Two of these cross-members join the lift carriage of an indoor forklift, one above the other; 300 are needed a year. Measured from the truck's middle, each is welded at the back to two upright arms, 20 mm thick and centred at y = ±170, and at the front to a fork bar that runs out to y = ±330. The forks hang on that bar at y = ±105 to ±225. Each pulls or pushes the member horizontally with 10 kN, and one of the two members also carries 7.8 kN downward per fork. The fork's hook reaches behind the bar to 60 mm from the member's centre height. A load backrest is bolted to each end, at y = ±330, with two M10 bolts set 30 mm apart vertically.

At their widest the forks hang 55 mm outside the arms' centres, so each end is a short cantilever. At their narrowest they hang 65 mm inside them, and bend the span between the arms a little more. Flat bar of 30 x 90 mm in S355 then sees 10,000 x 65 / (90 x 30² / 6) = 48 MPa from the horizontal force and 7,800 x 65 / (30 x 90² / 6) = 13 MPa from the weight. On the member that carries the weight, the hook pulls about 67 mm above the centre and rests 29 mm in front of it. This twist adds (10,000 x 67 + 7,800 x 29) / (0.267 x 90 x 30²) = 41 MPa of shear. Together that is about √(61² + 3 x 41²) = 94 MPa, against a yield of 345 MPa. That is without any help from the fork bar welded to it.

The height of 90 mm keeps its edge 45 mm from the centre line, 15 clear of the fork's hook. The thickness of 30 mm also leaves room for M10 threads in the end faces, with 10 mm of metal on either side.

It is a stock section sawn to 660 mm, flush with the fork bar. Two threads, 20 mm deep, go into each end for the backrest. They are tapped after welding, so spatter and scale don't spoil them.

CAD program (FreeCAD, mm):

```python
"""Carriage beam, drawn on end about its middle: z runs along its length, which is the truck's y, and y is its height."""

import FreeCAD as App
import Part
from FreeCAD import Vector

X = Vector(1, 0, 0)
Z = Vector(0, 0, 1)
SIDES = (-1, 1)
PITCH = {3: 0.5, 4: 0.7, 5: 0.8, 6: 1, 8: 1.25, 10: 1.5, 12: 1.75, 16: 2, 20: 2.5}
BAR_HALF = 330
BEAM_T = 30
BEAM_H = 90


def blind(part, d, depth, points, on):
    """Blind holes that go in against the plane's normal. At a thread's diameter they are tapped, and the core runs three pitches deeper."""
    core, floor = d - PITCH.get(d, 0), -depth - 3 * PITCH.get(d, 0)
    tool = Part.makeCylinder(d / 2, depth + 1, Vector(0, 0, -depth)).fuse([
        Part.makeCylinder(core / 2, 1 - floor, Vector(0, 0, floor)),
        Part.makeCone(core / 2, 0, 0.3 * core, Vector(0, 0, floor), -Z),
    ]).removeSplitter()
    for x, y in points:
        place = on * App.Placement(Vector(x, y, 0), App.Rotation())
        part = part.cut(tool.transformed(place.toMatrix()))
    return part


def block(x0, x1, y0, y1, z0, z1):
    return Part.makeBox(x1 - x0, y1 - y0, z1 - z0, Vector(x0, y0, z0))


def level(z, way=1):
    """The plane at height z; (x, y) if it faces up, (x, -y) if down."""
    return App.Placement(Vector(0, 0, z), App.Rotation(X, 0 if way > 0 else 180))


def make_carriage_beam():
    beam = block(-BEAM_T / 2, BEAM_T / 2, -BEAM_H / 2, BEAM_H / 2, -BAR_HALF, BAR_HALF)
    for s in SIDES:
        beam = blind(beam, 10, 20, [(0, v * 15) for v in SIDES], level(s * BAR_HALF, s))
    return beam


result = make_carriage_beam()
Part.show(result)
```
